Round ear pods finish the sides of a toy astronaut's helmet, and children will pull at them. One design has to serve both sides.
- Datum: centre of the flat on the side of the head; the flat is about 43 mm wide and 41 mm high, its edge lies up to 22.0 mm from the datum, and it must be covered.
- The head's front and back shells meet on a vertical line through the datum. There they leave a slot 1.8 mm wide and 22.6 mm high, open to the inside.
- Two pegs on the front shell cross the slot 4.5 mm inside the flat, 5.5 mm above and below the datum. Each is 1.6 mm high and 3.2 mm deep, measured inward.
- Load: 90 N straight out, and a twist of 0.34 N m.
- It may stand out by 16 mm at most, with no sharp edge.
- 120,000 a year.

With the slot and pegs given, the ear can be trapped when the head closes, and no screw shows. It is injection moulded in ABS: a hollow dome 44.6 mm across and 9.2 mm high, with a 1.8 mm wall and a 2 mm rounded shoulder. A dome 42.8 mm across, about as wide as the flat, would leave up to 22.0 - 21.4 = 0.6 mm bare. The radius of 22.3 mm reaches 22.3 - 22.0 = 0.3 mm past the flat's farthest edge, which also covers the tab's 0.2 mm of play in the slot.

A tab, 22 mm wide and 1.4 mm thick at its tip, starts inside the dome and runs 9 mm into the head. It thickens by its draft toward the dome, which leaves about 0.1 mm a side for cement. Two windows take the pegs with 0.15 mm of play. Under 90 N the tab carries 90 / (18.2 x 1.4) = 3.5 MPa beside them. A twist of 0.34 N m over 22 mm is 15 N at each end of the tab.

The pegs cross the slot, so the tab is laid over them from behind before the back shell goes on; its chamfered corners only take the points off it. The part is symmetrical, so one mould with one slide makes both ears.

CAD program (FreeCAD, mm):

```python
"""Ear. Its origin is the datum on the flat; z points out of the head, and x up."""

import math
import FreeCAD as App
import Part
from FreeCAD import Vector

SHELL_WALL, WALL = 1.9, 1.8  # of head and torso, and of the smaller pieces
DRAFT = 0.6  # degrees, on posts, ribs and hidden seats
LEAN = math.tan(math.radians(DRAFT))
GAP = 0.15  # between mouldings that nest
EAR_X, EAR_Z, EAR_R, EAR_RIM, EAR_HIGH, EAR_EDGE = 53.6, 114.3, 22.3, 1.2, 9.2, 2  # the radius covers the flat, which reaches 22.0, and the tab's play
TAB_T = 1.4  # tabs of ears and arms, at their tips
EAR_SLOT = 1.8
EAR_TAB_W, EAR_TAB_L, EAR_PEG, EAR_PEG_PITCH = 22, 9, (3.2, 1.6), 11


EAR_PEGS = [(side * (EAR_X - SHELL_WALL - 1 - EAR_PEG[0] / 2), EAR_Z + up * EAR_PEG_PITCH / 2) for side in (-1, 1) for up in (-1, 1)]


def ear_body(inset):
    """The ear's dome on z = 0, that far under the skin."""
    sag = EAR_HIGH - EAR_RIM
    ball = (EAR_R**2 + sag**2) / (2 * sag)
    rim = EAR_R - inset
    edge = 0 if inset else EAR_EDGE
    centre = EAR_HIGH - ball
    shoulder = centre + math.sqrt((ball - inset - edge) ** 2 - (rim - edge) ** 2)
    angle = math.asin((rim - edge) / (ball - inset - edge))  # from the z axis to the end of the dome's arc

    def on_arc(x, z, radius, turn):
        return Vector(x + radius * math.sin(turn), 0, z + radius * math.cos(turn))

    top = Vector(0, 0, EAR_HIGH - inset)
    corner = Vector(rim, 0, shoulder)
    end = on_arc(0, centre, ball - inset, angle) if edge else corner
    section = Part.makePolygon([top, Vector(0, 0, 0), Vector(rim, 0, 0), corner]).Edges
    if edge:
        middle = on_arc(rim - edge, shoulder, edge, (math.pi / 2 + angle) / 2)
        section.append(Part.Arc(corner, middle, end).toShape())
    section.append(Part.Arc(end, on_arc(0, centre, ball - inset, angle / 2), top).toShape())
    return Part.Face(Part.Wire(section)).revolve(Vector(0, 0, 0), Vector(0, 0, 1), 360)


def ear_windows(reach):
    """The windows in the ear's tab, from just behind it to y = reach."""
    width, height = EAR_PEG[1] + 2 * GAP, EAR_PEG[0] + 2 * GAP
    windows = [
        Part.makeBox(width, reach + EAR_SLOT, height, Vector(z - EAR_Z - width / 2, -EAR_SLOT, x - EAR_X - height / 2))
        for x, z in EAR_PEGS
        if x > 0
    ]
    return Part.makeCompound(windows)


sections = []
for z in (EAR_HIGH, -EAR_TAB_L):
    grow = 2 * (z + EAR_TAB_L) * LEAN
    x, y = (EAR_TAB_W + grow) / 2, (TAB_T + grow) / 2
    sections.append(Part.makePolygon([Vector(-x, -y, z), Vector(x, -y, z), Vector(x, y, z), Vector(-x, y, z), Vector(-x, -y, z)]))
tab = Part.makeLoft(sections, True, True)
tip_edges = [e for e in tab.Edges if e.CenterOfMass.z < 0.1 - EAR_TAB_L and abs(e.CenterOfMass.x) > 1]
tab = tab.makeChamfer(1.5, tip_edges)
room = ear_body(WALL / 2).fuse(Part.makeCylinder(EAR_R - WALL, EAR_TAB_L, Vector(0, 0, -EAR_TAB_L)))
tab = tab.common(room).cut(ear_windows(EAR_SLOT))

ear = ear_body(0).cut(ear_body(WALL)).fuse(tab).removeSplitter()

result = ear
Part.show(result)
```
